Wanted: the impeller of an end suction water pump, 3,000 a year. It must give 43.8 m³/h at 7.3 m of head at 1,750 rpm, in water of 5 to 105 °C. It carries 8.1 N m, and 24 N m at starting.

x runs along the shaft toward the inlet, from the outlet pipe's centre line. Seen from the inlet, the shaft turns anticlockwise.

- Shaft: 22.21 mm, ending at x = 3. A 4.76 mm square key stands on a floor 8.45 mm from the axis, from x = −31.4 to 3.6.
- Behind, it bears on a sleeve's end at −31.5. The sleeve is 31.75 mm across, and its last 2.1 mm are necked to 29.4 mm for a 29 × 1.5 O-ring; a 37 mm collar ends at −35.
- In front, a washer with a 28.6 mm spigot, 1.2 long, clamps it beyond the shaft's tip, with a like O-ring.
- Wear ring: bore 89.4 mm, x = 22 to 33.5.
- Chamber: 165 mm across, from −18.5 to 13.5 at the rim.
- Shaft and key must stay dry, and axial thrust low.

At 155 mm across, the rim runs at 14.2 m/s. Six vanes leave at 22.5° through a 16 mm outlet. Less slip and through-flow, the whirl is about 7.4 m/s, and 14.2 × 7.4 / 9.81 × 0.72 gives 7.7 m. The efficiency of 0.72 is assumed, so the head has to be tested.

Closed passages call for a cored sand casting. Tin bronze doesn't rust in the fine gap at the eye. The eye ring is 89 mm, which leaves 0.4 mm in the wear ring.

The vanes are 3.5 mm thick. Their inlet edge sweeps from radius 31 at the hub to 43 at the shroud, and their angle falls from 28° to 21° along it, as the blade speed rises. Six low vanes on the back, 3.5 mm high, turn the water there and lower its pressure, which relieves thrust. They clear the chamber's rear wall by 2 mm.

The hub is bored 22.23 mm with a keyway. A recess at each end takes an O-ring, so water can't reach shaft or key.

CAD program (build123d, mm):

```python
"""Impeller. Enclosed, with six vanes. Bore and keyway fit the NEMA JM shaft, and a recess at each end of the hub takes an O-ring."""

from functools import cache
from math import cos, degrees, log, radians, sin, tan
from build123d import *

BRONZE_STOCK = 2
CASE_FACE = -36
BRACKET_L = 69
FACE_X = CASE_FACE - BRACKET_L
JM_STEP = 73
JM_TIP_D = 22.21
KEY_W = 4.76
KEY_FLOOR = 8.45
IMPELLER_D, IMPELLER_CAST_D, OUTLET_BACK, OUTLET_W, SHROUD_T = 155, 164, -9.5, 16, 3.5    # trimmed to the duty
EYE_D, EYE_RING_D, EYE_X, HUB_D, HUB_NOSE = 79, 89, 32, 38, 6
HUB_SEAT = FACE_X + JM_STEP + 0.5    # the hub bears on the sleeve, clear of the shaft's step
HUB_X, HUB_BORE, HUB_KEYWAY = HUB_SEAT - 3, JM_TIP_D + 0.02, (KEY_W + 0.04, KEY_FLOOR + KEY_W + 0.15)
IMPELLER_BACK, IMPELLER_FRONT = OUTLET_BACK - SHROUD_T, OUTLET_BACK + OUTLET_W + SHROUD_T
VANES, VANE_T, VANE_ROOT_R, VANE_START = 6, 3.5, 28, 175
VANE_ANGLES = [(VANE_ROOT_R, 30.5), (31, 28), (37, 24), (43, 21), (50, 20.5), (63, 21.5), (IMPELLER_D / 2, 22.5)]
BACK_VANE_R, BACK_VANE, BACK_VANE_H = 51, (42, 5.5), 3.5
NOSE_GLAND = (28.6, 32.8, 1.2)
BACK_GLAND = (29.4, 31.8, 2.1)
NOSE_FLOOR = HUB_NOSE - NOSE_GLAND[2] + 0.1    # the washer bears here, and its rim stands clear of the nose


def across(x, way=1):
    """The plane square to the shaft at x; its own x points up."""
    return Plane((x, 0, 0), x_dir=(0, 0, 1), z_dir=(way, 0, 0))


def polar(r, angle):
    return r * cos(radians(angle)), r * sin(radians(angle))


def outline(points, plane=Plane.XY):
    """A closed sketch through (u, v) corners; a third number rounds that corner."""
    with BuildSketch(plane) as sketch:
        Polygon(*[p[:2] for p in points], align=None)
        for u, v, radius in (p for p in points if len(p) == 3):
            fillet(sketch.vertices().sort_by_distance((u, v, 0))[0], radius)
    return sketch.sketch


def blend(casting, shape, radius):
    """Adds shape to the casting that is being built, with a fillet round its root."""
    add(shape)
    fillet(casting.edges(Select.NEW), radius)


def pad(length, width, height, draft, corner=0, edge=0):
    """A rib, boss or pocket's sand that stands on z = 0 and narrows by the draft, with rounded corners and top edges."""
    with BuildPart() as block:
        with BuildSketch():
            Rectangle(length, width)
        extrude(amount=height, taper=draft)
        if corner:
            fillet([e for e in block.edges() if e.bounding_box().size.Z > height / 2], corner)
        if edge:
            fillet(block.faces().sort_by(Axis.Z)[-1].edges(), edge)
    return block.part


def vane():
    """One backward vane: a spiral that crosses each radius at its vane angle."""
    wraps = [VANE_START]
    for (r0, angle0), (r1, angle1) in zip(VANE_ANGLES, VANE_ANGLES[1:]):
        wraps.append(wraps[-1] - degrees(log(r1 / r0) / tan(radians((angle0 + angle1) / 2))))
    with BuildSketch() as blade:
        with BuildLine():
            outer, inner = [Spline([Vector(polar(r, wrap)) + Vector(polar(side * VANE_T / 2, wrap + angle)) for (r, angle), wrap in zip(VANE_ANGLES, wraps)],
                                   tangents=[polar(1, wraps[k] + VANE_ANGLES[k][1] - 90) for k in (0, -1)], tangent_scalars=(1, 1)) for side in (1, -1)]
            TangentArc(outer @ 1, inner @ 1, tangent=outer % 1)
            Line(outer @ 0, inner @ 0)
        make_face()
    return blade.sketch


@cache
def impeller_passages():
    """The room that the impeller's core forms; it runs on past the stock at rim and eye."""
    rim, eye, front, mouth = IMPELLER_CAST_D / 2 + 3, EYE_D / 2, OUTLET_BACK + OUTLET_W, EYE_X + 2 * BRONZE_STOCK
    nose = HUB_NOSE + BRONZE_STOCK
    with BuildPart() as blade:
        extrude(across(OUTLET_BACK - 2) * vane(), EYE_X - OUTLET_BACK)
        # the inlet edge sweeps back from the hub to the eye, and is rounded
        revolve(outline([(OUTLET_BACK - 4, 0), (OUTLET_BACK - 4, VANE_ROOT_R + 1), (front + 13, eye + 8), (EYE_X, eye + 8), (EYE_X, 0)]),
                Axis.X, mode=Mode.SUBTRACT)
        fillet(blade.faces().filter_by(GeomType.CONE)[0].edges().sort_by(SortBy.LENGTH)[-2:], 1.2)
    with BuildPart() as water:
        revolve(outline([(nose, 0), (nose, HUB_D / 2 - 0.5), (OUTLET_BACK, 22, 9), (OUTLET_BACK, rim), (front - 0.3, rim),
                         (front + 3, eye, 13), (mouth, eye), (mouth, 0)]), Axis.X)
        for k in range(VANES):
            add(blade.part, rotation=(k * 360 / VANES, 0, 0), mode=Mode.SUBTRACT)
            fillet(water.edges(Select.NEW), 2)
    return water.part


def impeller_body():
    """The impeller's outside as cast, with the back vanes that relieve its thrust."""
    s = BRONZE_STOCK
    rim, ring, front = IMPELLER_CAST_D / 2, EYE_RING_D / 2 + s, IMPELLER_FRONT + s
    with BuildPart() as body:
        revolve(outline([(HUB_X - s, 0), (HUB_X - s, HUB_D / 2), (IMPELLER_BACK, HUB_D / 2 + 1, 3), (IMPELLER_BACK, rim),
                         (OUTLET_BACK + OUTLET_W / 2, rim + 0.4), (front, rim), (front + 2.7, ring + 0.5, 7), (EYE_X + s, ring), (EYE_X + s, 0)]), Axis.X)
        for place in PolarLocations(BACK_VANE_R, VANES):
            blend(body, across(IMPELLER_BACK + 1, -1) * (place * pad(*BACK_VANE, BACK_VANE_H + 1, 5, 2, 1)), 2)
    return body.part


rim, ring, bore = IMPELLER_D / 2, EYE_RING_D / 2, HUB_BORE / 2
gland, socket = NOSE_GLAND[1] / 2, BACK_GLAND[1] / 2
with BuildPart() as impeller:
    add(impeller_body())
    add(impeller_passages(), mode=Mode.SUBTRACT)
    revolve(outline([(HUB_X, socket + 0.4), (HUB_X, rim), (IMPELLER_FRONT, rim), (IMPELLER_FRONT + 2.7, ring, 7), (EYE_X - 0.8, ring), (EYE_X, ring - 0.8),
                     (EYE_X, HUB_D / 2 + 1), (HUB_NOSE, HUB_D / 2 + 1), (HUB_NOSE, gland), (NOSE_FLOOR, gland), (NOSE_FLOOR, bore),
                     (HUB_SEAT + 0.4, bore), (HUB_SEAT, bore + 0.4), (HUB_SEAT, socket), (HUB_X + 0.8, socket)]), Axis.X, mode=Mode.INTERSECT)
    with Locations((HUB_X, 0, 0)):
        Box(HUB_NOSE - HUB_X, *HUB_KEYWAY, align=(Align.MIN, Align.CENTER, Align.MIN), mode=Mode.SUBTRACT)

result = impeller.part
```
